Front closure of a tubular thruster pod, with a lamp in it. One part must serve both the port and the starboard pod. z = 0 is the tube's end, forward positive; angles start outboard.

- Tube: 52 mm bore, 59 mm outside.
- Three 3 mm tie rods at 33 mm radius, at 0°, 125° and 235°, ending at z = 7, with nuts.
- Lamp: 35 mm rim 2 mm thick, 32.3 mm neck, front at z = 31.6; changed at the waterside.
- Acrylic lens: 45 mm flange, back at z = 31.6, on a 40 x 2 O-ring. Its holder sits at z = 30 and has four M2.5 screws at 26 mm radius, at 45° and every 90°; 7 mm enters your part.
- Cable socket: M10 x 1, 15.5 mm flange, facing inboard.
- A second lamp, 42 mm across, lies parallel, 44.5 mm above the axis, z = 6 to 30. Above is +90° on one pod, −90° on the other.

Pressure 0.5 MPa. 40 a year.

I turn it from anodised aluminium with a full flange, then mill the flange down to three ears, 4 mm thick, for the tie rods.

A 51.9 mm spigot, 8 mm long, carries an O-ring into the tube. The body is 58 mm across and 30 mm long. In front, a 40 mm land stands 1.45 mm high inside the lens's O-ring. That is 0.15 mm short of the lens, so the holder's screws never clamp the acrylic, and only water pressure seats it on the land.

The lamp's rim drops into a 35.5 mm bore, above a small O-ring that grips it. Two notches let a pick in under the rim.

The second lamp would cut into the body, so a round seat is milled for it both above and below. That makes one nose fit either pod, and leaves 2.5 mm of wall. The cable socket has a flat at 27.5 mm, with 6.5 mm of metal for its thread. The four M2.5 holes are 8.5 mm deep.

The model, in CadQuery:

```python
"""Pod nose."""

import math
import cadquery as cq

POD_X = -34
CLEAR = {2: 2.4, 2.5: 2.9, 3: 3.4, 4: 4.5}  # ISO 273 clearance holes
SLIP = 0.1
CORD_ROOM = 1.6
GROOVE_W = 2.65
GROOVE_AT = 2  # from a shoulder to its O-ring groove
PORT_D = 10
CONE_L = 30
COLLAR_L = 18
CAN_AT = CONE_L + COLLAR_L
POD_CAP_L = 20
POD_SPIGOT = 8
POD_BORE = 52
BARREL_AT = CAN_AT + POD_CAP_L
BARREL_L = 107
BARREL_FRONT = 59
NOSE_AT = BARREL_AT + BARREL_L
NOSE_L, NOSE_D = 30, 58
NOSE_PORT_AT, NOSE_FLAT = 8.5, 27.5
ROD_D, ROD_R, ROD_ANGLES, EAR_T, EAR_R, EAR_FILLET = 3, 33, (0, 125, 235), 4, 4, 3.5
LAMP_RIM = 2
LAMP_BORE, LAMP_SEAT = 35.5, NOSE_L + CORD_ROOM - LAMP_RIM - 2.5  # an O-ring under its rim grips the lamp
LAMP_NECK = LAMP_BORE - 2 * CORD_ROOM
PICK_D, PICK_R, PICK_DEPTH = 5, 16.5, 3.5  # two notches that let a pick under the lamp's rim
LENS_LAND = 40
LAND_H = CORD_ROOM - 0.15  # the O-ring holds the lens against its bezel, and only the water's pressure seats it on the land
BEZEL_SCREW_R = 26
SPOT_X = 82
SPOT_D = 30
SPOT_HEAD_AT = 65
SPOT_HEAD_D = 42
SPOT_RISE = (BARREL_FRONT + SPOT_D) / 2
SEAT_AT = SPOT_X + SPOT_HEAD_AT - 0.5 - POD_X - NOSE_AT  # the spot lamp's seat in the pod's nose


def polar(radius, angle):
    return radius * math.cos(math.radians(angle)), radius * math.sin(math.radians(angle))


def lower_end(d, z, size=0.5):
    """The chamfered end with which an outside starts; with a negative size, the mouth of a bore."""
    return [(d - 2 * size, z), (d, z + abs(size))]


def upper_end(d, z, size=0.5):
    return [(d, z - abs(size)), (d - 2 * size, z)]


def o_ring_groove(d, bore, z, room=CORD_ROOM):
    """A groove in an outside of diameter d."""
    root = bore - 2 * room
    return [(d, z), (root, z), (root, z + GROOVE_W), (d, z + GROOVE_W)]


# outside and inside as (diameter, z)
SPIGOT_D = POD_BORE - SLIP
outside = [
    *lower_end(SPIGOT_D, -POD_SPIGOT),
    *o_ring_groove(SPIGOT_D, POD_BORE, -GROOVE_AT - GROOVE_W),
    (SPIGOT_D, 0),
    (NOSE_D, 0),
    *upper_end(NOSE_D, NOSE_L, 0.3),
    (LENS_LAND, NOSE_L),
    (LENS_LAND, NOSE_L + LAND_H),
]
inside = [
    (42, -POD_SPIGOT),
    (42, NOSE_L - 5),
    (LAMP_NECK + 0.4, NOSE_L - 5),
    (LAMP_NECK + 0.4, LAMP_SEAT),
    (LAMP_BORE, LAMP_SEAT),
    *upper_end(LAMP_BORE, NOSE_L + LAND_H, -0.4),
]
body = (
    cq.Workplane("XZ")
    .polyline([(d / 2, z) for d, z in outside + inside[::-1]])
    .close()
    .revolve(360, (0, 0, 0), (0, 1, 0))
)

# a flange with three ears for the tie rods
flange = cq.Workplane("XY").circle(NOSE_D / 2).extrude(EAR_T)
for angle in ROD_ANGLES:
    ear = (
        cq.Workplane("XY")
        .center(ROD_R - 5, 0)
        .slot2D(10 + 2 * EAR_R, 2 * EAR_R)
        .extrude(EAR_T)
        .rotate((0, 0, 0), (0, 0, 1), angle)
    )
    flange = flange.union(ear)
flange = (
    flange.edges("|Z")
    .filter(lambda e: math.hypot(e.Center().x, e.Center().y) < NOSE_D / 2 + 1)  # the re-entrant corners, which the cutter leaves round
    .fillet(EAR_FILLET)
    .cut(cq.Workplane("XY").circle(NOSE_D / 2 - 1).extrude(EAR_T))
    .cut(
        cq.Workplane("XY")
        .pushPoints([polar(ROD_R, a) for a in ROD_ANGLES])
        .circle(CLEAR[ROD_D] / 2)
        .extrude(EAR_T)
    )
)

BEZEL_SCREWS = [polar(BEZEL_SCREW_R, a) for a in (45, 135, 225, 315)]
BEZEL_THREAD = 8.5

# a seat for the spot lamp on both sides, so that one nose fits both pods
spot_seats = (
    cq.Workplane("XY", origin=(0, 0, SEAT_AT))
    .pushPoints([(0, SPOT_RISE), (0, -SPOT_RISE)])
    .circle(SPOT_HEAD_D / 2)
    .extrude(NOSE_L)
)
# seat of the bulkhead socket
socket_seat = cq.Workplane("XY").box(2, 20, 2 * NOSE_PORT_AT).translate((-NOSE_FLAT - 1, 0, NOSE_PORT_AT))
port = cq.Workplane("YZ", origin=(-NOSE_FLAT, 0, NOSE_PORT_AT)).circle(PORT_D / 2).extrude(9)
bezel_holes = (
    cq.Workplane("XY", origin=(0, 0, NOSE_L))
    .pushPoints(BEZEL_SCREWS)
    .circle(2.5 / 2)
    .extrude(-BEZEL_THREAD)
)
pick_notches = (
    cq.Workplane("XY", origin=(0, 0, NOSE_L + LAND_H))
    .pushPoints([(PICK_R, 0), (-PICK_R, 0)])
    .circle(PICK_D / 2)
    .extrude(-PICK_DEPTH)
)

result = (
    body.union(flange)
    .cut(spot_seats)
    .cut(socket_seat)
    .cut(port)
    .cut(bezel_holes)
    .cut(pick_notches)
)
```
